- Lower rear panel of a laser cutting machine; it closes the end of the bed and holds the connections for all services.
- Seen from behind: x to the right of the middle, z from the floor.
- Corners: outside width 2260 mm, radius 55; side panels begin 110 mm forward of the rear face.
- Bed underside: z 112, with M6 threads at x -850 and 850, 160 mm forward of the rear face. A steel trim stands above, its face set 12 mm in, and overlaps this panel up to z 453. M4 studs join the two at z 441, x -1000, -500, 0, 500 and 1000.
- Exhaust pipe, 199 mm across: x 620, z 267.
- Fittings at z 300:
  - M32 at x -90, 82.5 and 137.5
  - M22 at x -170, -230, -280 and -330
  - M16 at x -779.5 and -814.5
- Gas valve drawer: 308 mm wide about x -580, floor at z 165. Its face plate, 360 mm wide and up to z 385, lies on the outside of this panel, with M5 screws at x -748 and -412, z 200 and 350. Leaking gas must escape below it.
- The panel must be earthed.
- Loads: plugs pulled by hand.
- Quantity: 300 a year.

One wrapped sheet gives a clean end without corner joints: 1.52 mm DC01, laser cut, folded, corners rolled, white powder coat. The returns stop 108 mm forward, 2 mm short of the side panels.

The top folds in over a 12 mm ledge and up again as a tab to z 453, so the trim can lie against it; five holes in the tab take the joining studs. A hem stiffens the lower edge. From it two tongues, 60 mm wide, reach under the bed, each with one M6 screw from below, so the panel's own fixing does not show on the face. Slots 2 mm wide part the long folds.

The pipe's hole is 205 mm, 3 mm clear all round. Fittings get 0.5 mm over their threads. The drawer's opening starts at z 157, which leaves 8 mm below the drawer's floor for gas to run out. Four press nuts hold the drawer, and a 5 mm hole takes the earth stud.

The model, in CadQuery:

```python
"""Rear fascia, seen from behind the machine: x and z as in the brief, y = 0 on the outer face and rising into the machine.

So FRONT here points out at the machine's rear. The x of duct, drawer and fittings is listed with the opposite sign, and
turned over where their holes are cut.
"""

import cadquery as cq


def row(count, pitch, middle=0.0):
    return [middle + (k - (count - 1) / 2) * pitch for k in range(count)]


def grid(us, vs):
    return [(u, v) for u in us for v in vs]


SKIN = 1.52  # sheet gauge
BEND = 1.6  # inside radius
KNEE = BEND + SKIN  # the outside radius of a bend
CLEAR = {3: 3.4, 4: 4.5, 5: 5.5, 6: 6.6, 8: 9, 10: 11}
CLINCH_HOLE = 6.4
LENGTH, HALF_WIDTH, CORNER, RETURN = 4640, 1130, 55, 108
MIDDLE = LENGTH / 2
HEM, HEM_HALF, LEDGE_Z, LEDGE, STRIP_Z = 112 - SKIN, 950, 425, 12, (427, 453)
RELIEFS, RELIEF = row(2, 740), 2  # slots part the longest folds
STUD_Z = 441
ZONE = 1080
CROSS_Y = row(5, ZONE, MIDDLE)
DUCT_X = -620
SPIGOT = 199
DUCT_Z = 267
GAS_X = 580
GAS_WIDE = 300
GAS_Z = (165, 385)
GAS_SCREWS = grid(row(2, GAS_WIDE + 36, GAS_X), (200, 350))
INLET_Z, MAINS_X, NETWORK_X, SIGNAL_X = 300, 90, 170, row(3, 50, 280)  # fence, console, chiller
WATER_X, HEAD_WATER_X = row(2, 55, -110), row(2, 35, 797)  # the chiller's cold circuit for the source, and its warm one for the optics
INLETS = {"Mains inlet": (32, [MAINS_X]), "Network socket": (22, [NETWORK_X]), "Signal socket": (22, SIGNAL_X), "Water fitting": (32, WATER_X), "Bulkhead fitting": (16, HEAD_WATER_X)}

TONGUE_SCREWS = grid(row(2, 1700), [CROSS_Y[0]])
FASCIA_EARTH = (-20, INLET_Z)
END_STUD_AT = grid(row(5, 500), [STUD_Z])

straight = HALF_WIDTH - CORNER - 5
tab = LEDGE + SKIN

# A sheet round the end of the bed
panel = (
    cq.Workplane("XY", origin=(0, 0, HEM + KNEE))
    .box(2 * HALF_WIDTH, RETURN, LEDGE_Z - HEM - 2 * KNEE, centered=(True, False, False))
    .edges("|Z and <Y")
    .fillet(CORNER)
    .faces("<Z or >Z or >Y")
    .shell(-SKIN)
)

# Openings for duct, fittings, gas drawer and earth stud
panel = (
    panel.faces("<Y")
    .workplane(origin=(0, 0, 0))
    .pushPoints([(-DUCT_X, DUCT_Z)])
    .hole(SPIGOT + 6)
)
for d, xs in INLETS.values():
    panel = panel.pushPoints([(-x, INLET_Z) for x in xs]).hole(d + 0.5)
panel = panel.pushPoints([(-x, z) for x, z in GAS_SCREWS]).hole(CLINCH_HOLE)
panel = panel.pushPoints([FASCIA_EARTH]).hole(5)

low, high = GAS_Z[0] - 8, GAS_Z[1] - 15  # leaking gas runs out under the drawer
window = (
    cq.Workplane("XY")
    .box(GAS_WIDE + 16, 16, high - low)
    .edges("|Y")
    .fillet(3)
    .translate((-GAS_X, 0, (low + high) / 2))
)
panel = panel.cut(window)

# The top: in over the ledge, then up behind the trim
ledge = (
    cq.Workplane("YZ", origin=(-straight, 0, 0))
    .moveTo(0, LEDGE_Z - 10)
    .lineTo(0, LEDGE_Z - KNEE)
    .tangentArcPoint((KNEE, LEDGE_Z), relative=False)
    .lineTo(tab - BEND, LEDGE_Z)
    .tangentArcPoint((tab, LEDGE_Z + BEND), relative=False)
    .lineTo(tab, STRIP_Z[1])
    .lineTo(tab + SKIN, STRIP_Z[1])
    .lineTo(tab + SKIN, LEDGE_Z + BEND)
    .tangentArcPoint((tab - BEND, LEDGE_Z - SKIN), relative=False)
    .lineTo(KNEE, LEDGE_Z - SKIN)
    .tangentArcPoint((SKIN, LEDGE_Z - KNEE), relative=False)
    .lineTo(SKIN, LEDGE_Z - 10)
    .close()
    .extrude(2 * straight)
)

# The flange along the hem
hem = (
    cq.Workplane("YZ", origin=(-HEM_HALF, 0, 0))
    .moveTo(0, HEM + 10)
    .lineTo(0, HEM + KNEE)
    .tangentArcPoint((KNEE, HEM), relative=False)
    .lineTo(KNEE + 25, HEM)
    .lineTo(KNEE + 25, HEM + SKIN)
    .lineTo(KNEE, HEM + SKIN)
    .tangentArcPoint((SKIN, HEM + KNEE), relative=False)
    .lineTo(SKIN, HEM + 10)
    .close()
    .extrude(2 * HEM_HALF)
)
panel = panel.union(ledge).union(hem)

for y, z in ((0, HEM), (0, LEDGE_Z), (tab, LEDGE_Z)):
    panel = panel.cut(cq.Workplane("XY").pushPoints([(x, y) for x in RELIEFS]).box(RELIEF, 9, 9).translate((0, 0, z)))

# Tongues reach back under the bed
under = cq.Workplane("XY", origin=(0, 0, HEM))
for x, y in TONGUE_SCREWS:
    tongue = under.center(x, 20).box(60, y + 14 - 20, SKIN, centered=(True, False, False))
    panel = panel.union(tongue)
panel = panel.cut(under.pushPoints(TONGUE_SCREWS).circle(CLEAR[6] / 2).extrude(SKIN))

# Stud holes behind the trim
studs = cq.Workplane("XZ", origin=(0, tab, 0)).pushPoints(END_STUD_AT).circle(5 / 2).extrude(-SKIN)
panel = panel.cut(studs)

result = panel
```
